This part holds a home switch under the 1.5 mm steel deck of a drawing machine and lets a fitter set it sideways by 0.7 mm either way. Take the midpoint between two deck slots as datum: the slots pass M3 screws 11 mm inboard and 11 mm outboard, and the switch's two holes, for M2 x 8 screws put in from below, lie 1.4 mm outboard, at 2.25 and 11.75 mm to the rear. The switch is 6.4 mm thick and its screw heads 0.5 mm, while a running belt's edge is 9.5 mm below the deck; the roller's side force is a few newtons at most, and the left and right sides are mirrored, so 2,000 a year are needed.

Height is the tight point. Of the 9.5 mm down to the belt, switch and screw heads take 6.9. A plate 2 mm thick leaves 0.6 mm of air, and 3 mm would touch the belt.

So it is a flat laser blank in 2 mm S355, blackened, with the threads cut straight into it: M3 and M2 each get four turns. That saves nuts, for which there is no height.

The shape is a T. A bar 30 x 8 mm spans the deck's slots, and a leg 6 mm wide runs back over the switch's holes to 14.75 mm. The sideways setting comes from the deck's slots, so the plate needs only round holes.

Being flat and tapped through, it can be turned over for the other side, and one blank serves both.

CAD program (CadQuery, mm):

```python
"""Switch plate. Carries a Y home switch under the deck. With the gantry home, it is slid out until the roller bottoms on a 0.4 feeler, and clamped."""

import cadquery as cq

THICK = 2
ROD_X = 174
UPRIGHT_X = 183
TRUCK_W = 21.2
TRUCK_IN = UPRIGHT_X - TRUCK_W - ROD_X  # the truck's inner face, from the rod
Y_SWITCH = dict(case=(19.8, 10.2, 6.4), foot=2.9, pitch=9.5, hole=2.35, hinge=(-8.6, 7.6), lever=(16, 0.3, 3.6), tab=(0.5, 6.4, 3.2), tabs=(-8, 0.8, 8), pressed=14.4)
Y_SWITCH_AT = (ROD_X + TRUCK_IN - Y_SWITCH["pressed"], 267)  # each trips 2 before its truck meets the buffer
MOUNT_X = 146
MOUNT_Y = 260
MOUNT_PITCH = 22
MOUNT_W = 8
MOUNT_LEG = 6
SIDES = (-1, 1)

MOUNT_HOLES = [(s * MOUNT_PITCH / 2, 0) for s in SIDES]
Y_SWITCH_HOLES = [(Y_SWITCH_AT[0] - MOUNT_X, Y_SWITCH_AT[1] - MOUNT_Y + s * Y_SWITCH["pitch"] / 2) for s in SIDES]

x, y = Y_SWITCH_HOLES[1]
leg = y + MOUNT_LEG / 2
plate = (
    cq.Workplane("XY")
    .rect(MOUNT_PITCH + MOUNT_W, MOUNT_W)
    .extrude(THICK)
    .union(cq.Workplane("XY").center(x, leg / 2).rect(MOUNT_LEG, leg).extrude(THICK))
    .edges("|Z")
    .fillet(1)
    .faces(">Z")
    .workplane(origin=(0, 0, THICK))
    .pushPoints(MOUNT_HOLES)
    .hole(3)
    .pushPoints(Y_SWITCH_HOLES)
    .hole(2)
)

result = plate
```
